Need: 1,200 a year of a hand-turned lock that pulls the two halves of a drone arm's hinge together.

All x values run outward from the parting face.
- Inner half: 43.3 mm barrel from x = -19 to 0; a 42.5 mm ring whose shoulder, at x = -32, faces inward. An O-ring of 1.5 mm cord sits at x = -29 in a groove 40 mm in diameter.
- Outer half: external stub trapezoidal thread 45 x 2, from x = 2.5 to 13. One side of it is cut to a flat, 20 mm from the axis, on which the folded arm comes to rest.
- Inboard of x = -32 runs a 40 mm carbon tube, along which the lock must slide. Rivet heads on the tube end its way at x = -66.6.
- To fold, everything outward of x = -12.5 must be uncovered, since the folded half lies at a slant.
- When folded, the next arm's motor box comes within 27 mm of this arm's axis.
- Load: 44 N m of bending at the parting face.
- Wet gloves, grit and spray; it must not creep loose.

A 50 mm diameter gives a good grip and stays inside the 27 mm left by the neighbour. The length is also 50 mm, from a lip behind the shoulder to the end of the thread. Slid back 27 mm, it lies from x = -64 to -14, clear of the rivets and of the folded half.

I turn it from 6061-T6 and hard anodise it, since thread and bore rub at every fold. The lip has a 40.4 mm bore: it slides on the tube but catches the 42.5 mm ring. The main bore of 43.4 mm centres on the inner half, and the thread's flanks centre the outer one.

The thinnest place is the thread's run-out groove under the finger flutes, 48.4 mm over 45.6. Its section modulus is about 2,360 mm³, so 44 N m gives 19 MPa.

A 42.68 mm seat squeezes the O-ring by a tenth, but only at the end of the travel. The sleeve therefore spins freely at first, then drags, which seals its inner end and resists creep. The outer end misses the need: the flat on the thread leaves a gap 1.7 mm high and 17 mm wide under the sleeve, which grease can't close, so spray and grit get in. The sleeve must end 1 mm further out, at x = 14, and press there on a ring of soft closed-cell foam, 48 mm over 40 and 5 mm thick, glued round the outer half's tube against the end of the thread. At 51 mm the sleeve still fits the 54.1 mm between the rivets and the folded half, and the foam gives way as the arm folds. The thread must be kept greased all the same. Twenty shallow flutes serve wet gloves, and the inner end is tapered.

CAD program (CadQuery, mm):

```python
"""Lock sleeve."""

import math
import cadquery as cq

LEAD_IN = 0.5
FORK_SHOULDER = -32
TONGUE_ROOT_D, SLEEVE_ROOT_D = 43.1, 45.3
LOCK_PITCH = 2
LOCK_START = 2.5
LOCK_FLANK, LOCK_GROOVE_TIP, LOCK_PLAY = 15, 0.8, 0.02
SLEEVE_D, SLEEVE_L, SLEEVE_LIP = 50, 50, 5
SLEEVE_NOSE_D, SLEEVE_EDGE = 45, 1.2
SLEEVE_LIP_D, SLEEVE_BORE, SLEEVE_RELIEF_D, SLEEVE_RELIEF_W = 40.4, 43.4, 45.6, 4
SLEEVE_SEAT_D, SLEEVE_SEAT_END, SLEEVE_SEAT_RAMP = 42.68, -27.5, 1.5  # squeezes the greased O-ring by a tenth, in the last turn only
FLUTE_COUNT, FLUTE_R, FLUTE_DEEP = 20, 5, 0.8
SLEEVE_START = FORK_SHOULDER - SLEEVE_LIP
SLEEVE_END = SLEEVE_START + SLEEVE_L


def tan(angle):
    return math.tan(math.radians(angle))


def thread_turns(plane, pitch, tip, tip_r, base_r, centre, turns, flank=0):
    """A thread's ridge or groove about a plane's normal, turn by turn; it crosses the plane's x axis at the height centre."""
    base_r += math.copysign(0.3, base_r - tip_r)
    half = tip / 2 + abs(base_r - tip_r) * tan(flank)
    path = cq.Wire.makeHelix(pitch, pitch, tip_r)
    turn = (
        cq.Workplane("XZ")
        .polyline([(tip_r, -tip / 2), (tip_r, tip / 2), (base_r, half), (base_r, -half)])
        .close()
        .sweep(path, isFrenet=True)
        .val()
    )
    return [turn.moved(cq.Location(cq.Workplane(plane).workplane(offset=centre + k * pitch).plane)) for k in turns]


def sleeve_groove_centre():
    """The sleeve's thread bears on the outer flank of the tongue's, which draws the parting faces together."""
    tongue_flank = -LOCK_GROOVE_TIP / 2 - (SLEEVE_BORE - TONGUE_ROOT_D) / 2 * tan(LOCK_FLANK)
    return tongue_flank + LOCK_PLAY - LOCK_GROOVE_TIP / 2 - (SLEEVE_ROOT_D - SLEEVE_BORE) / 2 * tan(LOCK_FLANK)


rim, lip, seat, bore, relief = SLEEVE_D / 2, SLEEVE_LIP_D / 2, SLEEVE_SEAT_D / 2, SLEEVE_BORE / 2, SLEEVE_RELIEF_D / 2
sleeve = (
    cq.Workplane("XY")
    .polyline([
        (SLEEVE_START, lip + LEAD_IN), (SLEEVE_START + LEAD_IN, lip), (FORK_SHOULDER, lip), (FORK_SHOULDER, seat),
        (SLEEVE_SEAT_END, seat), (SLEEVE_SEAT_END + SLEEVE_SEAT_RAMP, bore),
        (LOCK_START - SLEEVE_RELIEF_W, bore), (LOCK_START - SLEEVE_RELIEF_W, relief), (LOCK_START, relief), (LOCK_START, bore),
        (SLEEVE_END + bore - relief, bore), (SLEEVE_END, relief),
        (SLEEVE_END, rim - SLEEVE_EDGE), (SLEEVE_END - SLEEVE_EDGE, rim), (FORK_SHOULDER, rim), (SLEEVE_START, SLEEVE_NOSE_D / 2),
    ])
    .close()
    .revolve(360, (0, 0, 0), (1, 0, 0))
)
for groove in thread_turns("YZ", LOCK_PITCH, LOCK_GROOVE_TIP, SLEEVE_ROOT_D / 2, bore, sleeve_groove_centre(), range(1, 8), LOCK_FLANK):
    sleeve = sleeve.cut(cq.Workplane(obj=groove))

flutes = (
    cq.Workplane("YZ", origin=(SLEEVE_START, 0, 0))
    .polarArray(rim - FLUTE_DEEP + FLUTE_R, 180 / FLUTE_COUNT, 360, FLUTE_COUNT)
    .cylinder(SLEEVE_L, FLUTE_R, centered=(True, True, False))
)

result = sleeve.cut(flutes)
```
